- Left front upright of a tote robot's mast. It guides a lifting carriage and carries a belt idler at its top.
- Datum: x forward from the mast's front face, y from the machine's centre, z from the floor.
- Stands on a steel pad at z 238, open from below.
- Guide rail, 28 wide, on plane y 380 at x -33; M8 screws every 80, z 310 to 2950, and a stop at 3030. Its blocks sweep x -63 to -3.
- Cladding lies on y 385.
- The belt's return run, 30 wide, passes at x -77, y 342 to 372, and must be enclosed.
- On plane y 335: shelves, M6 at x -94, six from z 433 at 435; shoe and idler plate, M6 at x -100, z 262, 322, 2975, 3030, with 5 mm pins at z 2988, 3043; switches, M4 at x -79, z 290, 385, 2897 (each ±12).
- Lamp plate: M3 at x -153, z 2107 and 2187.
- Loads: 0.66 kN·m fore and aft; 5 kN down at peak.
- 100 a year, dry hall.

The post needs the same features along nearly 3 m: a rail seat, a closed way for the belt and a face for the shelves. That is a job for an extrusion, and 100 bars a year of this length justify a die. I use 6063-T6, sawn to 2814 mm and drilled in a jig.

A web 5 mm thick and 160 wide carries the rail. Taken alone it sees 0.66 kN·m / 21,300 mm³ = 31 MPa from the fore-and-aft moment. The rest of the section is needed for the 5 kN down: with its top free, a bare web would buckle sideways at π² × 70,000 MPa × 1,667 mm⁴ / (4 × 2814² mm²) = 36 N, while the whole section, with over 500,000 mm⁴, bears over 10 kN. Behind the rail blocks stands a cell 56 wide and 50 deep with 4 mm walls, which encloses the belt's return run. Its front wall is at x -66, 3 mm clear of the blocks.

Four millimetres is thin for M6 threads, so the inner wall thickens to 8 mm in a band from x -107 to -86, where all the M6 screws and the pins fall. Two screw ports inside the cell take M8 bolts from below, so the foot needs no welded flange.

The part in FreeCAD (millimetres):

```python
"""Front post left."""

import FreeCAD as App
import Part
from FreeCAD import Vector

SIDES = (-1, 1)  # below, above
CLEAR = {2: 2.4, 2.5: 2.9, 3: 3.4, 4: 4.5, 5: 5.5, 6: 6.6, 8: 9, 10: 11, 12: 13.5}  # ISO 273 clearance holes
HALF_WIDTH = 390
SKIN_T = 5
SKIN_Y = HALF_WIDTH - SKIN_T
DECK_Z = 238
POST_X0, POST_Y0, POST_WEB_Y, POST_TOP, POST_WALL = -160, 335, 380, 3052, 4
POST_BOX_X0, POST_BOX_X1 = -122, -66  # the closed cell that hides the belt's return run
PORT_CORE, PORT_BOSS = 6.8, 15  # M8 screw ports
THREAD_BAND_T = 8
FRONT_BAND_X = (-107, -86)
FRONT_PORTS = [(-113, 344), (-113, 375)]
RAIL_X = -33
FACE_SCREWS_Z = [310 + 80 * k for k in range(35)]
SHOE_SCREW_X = -100
SHOE_SCREWS_Z = (262, 322)
SHELVES, SHELF_Z, SHELF_PITCH = 6, 363, 435
SHELF_SCREWS_X, SHELF_SCREW_Z = (-396, -94), 70
CHEEK_SCREWS, CHEEK_PIN_RISE = [(-100, 2975), (-100, 3030)], 13
CHEEK_PIN_D = 5
MAST_LIGHT_Z = 2147
LIGHT_PLATE_END_X = -153
LIGHT_PLATE_SCREW_DZ = 40
LIMIT_SWITCH_X = -79  # the switches sense a plate on the carriage's side, which passes 3 in front of them
FINAL_SWITCHES_Z, SLOW_SWITCHES_Z = (290, 2992), (385, 2897)  # low and high; beyond the slow ones the carriage creeps, and the final one at 2992 sits on the idler plate, not on the post
POST_LENGTH = POST_TOP - DECK_Z


def round_uprights(shape, points, radius):
    """Round the upright edges that stand at these (x, y) points."""
    middles = [Vector(x, y, DECK_Z + POST_LENGTH / 2) for x, y in points]
    edges = [e for e in shape.Edges if any(e.CenterOfMass.distanceToPoint(m) < 0.01 for m in middles)]
    return shape.makeFillet(radius, edges)


def sunk(d, depth, points, y):
    """Flat holes at (x, z) points that go so deep from the plane at y, towards +y."""
    return [Part.makeCylinder(d / 2, depth, Vector(x, y, z), Vector(0, 1, 0)) for x, z in points]


CHEEK_PINS = [(x, z + CHEEK_PIN_RISE) for x, z in CHEEK_SCREWS]
SHELF_TOPS = [SHELF_Z + k * SHELF_PITCH for k in range(SHELVES)]
SHOE_SCREWS = [(SHOE_SCREW_X, z) for z in SHOE_SCREWS_Z]


def shifted(points, x, y):
    return [(u + x, v + y) for u, v in points]


def thread_band(x0, x1):
    return Part.makeBox(x1 - x0, THREAD_BAND_T, POST_LENGTH, Vector(x0, POST_Y0, DECK_Z))


def port_boss(x, y):
    # The cylinder's seam lies inside the side wall
    boss = Part.makeCylinder(PORT_BOSS / 2, POST_LENGTH, Vector(x, y, DECK_Z))
    return boss.rotated(Vector(x, y, DECK_Z), Vector(0, 0, 1), 180)


def front_post_profile():
    points = [(POST_X0, SKIN_Y), (POST_X0, POST_WEB_Y), (POST_BOX_X0, POST_WEB_Y), (POST_BOX_X0, POST_Y0), (POST_BOX_X1, POST_Y0), (POST_BOX_X1, POST_WEB_Y), (0, POST_WEB_Y), (0, SKIN_Y)]
    wire = Part.makePolygon([Vector(x, y, DECK_Z) for x, y in points + points[:1]])
    body = Part.Face(wire).extrude(Vector(0, 0, POST_LENGTH))
    body = round_uprights(body, [(POST_BOX_X0, POST_WEB_Y), (POST_BOX_X1, POST_WEB_Y)], 2)
    body = round_uprights(body, [(POST_BOX_X0, POST_Y0), (POST_BOX_X1, POST_Y0)], 3)

    x0, x1, y0 = POST_BOX_X0 + POST_WALL, POST_BOX_X1 - POST_WALL, POST_Y0 + POST_WALL
    cell = Part.makeBox(x1 - x0, POST_WEB_Y - y0, POST_LENGTH, Vector(x0, y0, DECK_Z))
    cell = round_uprights(cell, [(x, y) for x in (x0, x1) for y in (y0, POST_WEB_Y)], 1)
    body = body.cut(cell)

    body = body.fuse([thread_band(*FRONT_BAND_X)] + [port_boss(x, y) for x, y in FRONT_PORTS]).removeSplitter()
    cores = [Part.makeCylinder(PORT_CORE / 2, POST_LENGTH, Vector(x, y, DECK_Z)) for x, y in FRONT_PORTS]
    return body.cut(cores)


LIMIT_HOLES = [(0, s * 12) for s in SIDES]
LIGHT_PLATE_ENDS = [(LIGHT_PLATE_END_X, s * LIGHT_PLATE_SCREW_DZ) for s in SIDES]

post = front_post_profile()
holes = [Part.makeCylinder(8 / 2, 25, Vector(x, y, DECK_Z)) for x, y in FRONT_PORTS]
holes += sunk(CLEAR[8], SKIN_Y - POST_WEB_Y, [(RAIL_X, z) for z in FACE_SCREWS_Z], POST_WEB_Y)
holes += sunk(6, THREAD_BAND_T, CHEEK_SCREWS + SHOE_SCREWS + [(SHELF_SCREWS_X[1], z + SHELF_SCREW_Z) for z in SHELF_TOPS], POST_Y0)
holes += sunk(CHEEK_PIN_D, THREAD_BAND_T, CHEEK_PINS, POST_Y0)
holes += sunk(4, POST_WALL, [p for z in (FINAL_SWITCHES_Z[0], *SLOW_SWITCHES_Z) for p in shifted(LIMIT_HOLES, LIMIT_SWITCH_X, z)], POST_Y0)
holes += sunk(3, SKIN_Y - POST_WEB_Y, shifted(LIGHT_PLATE_ENDS, 0, MAST_LIGHT_Z), POST_WEB_Y)

result = post.cut(holes).removeSplitter()
Part.show(result)
```
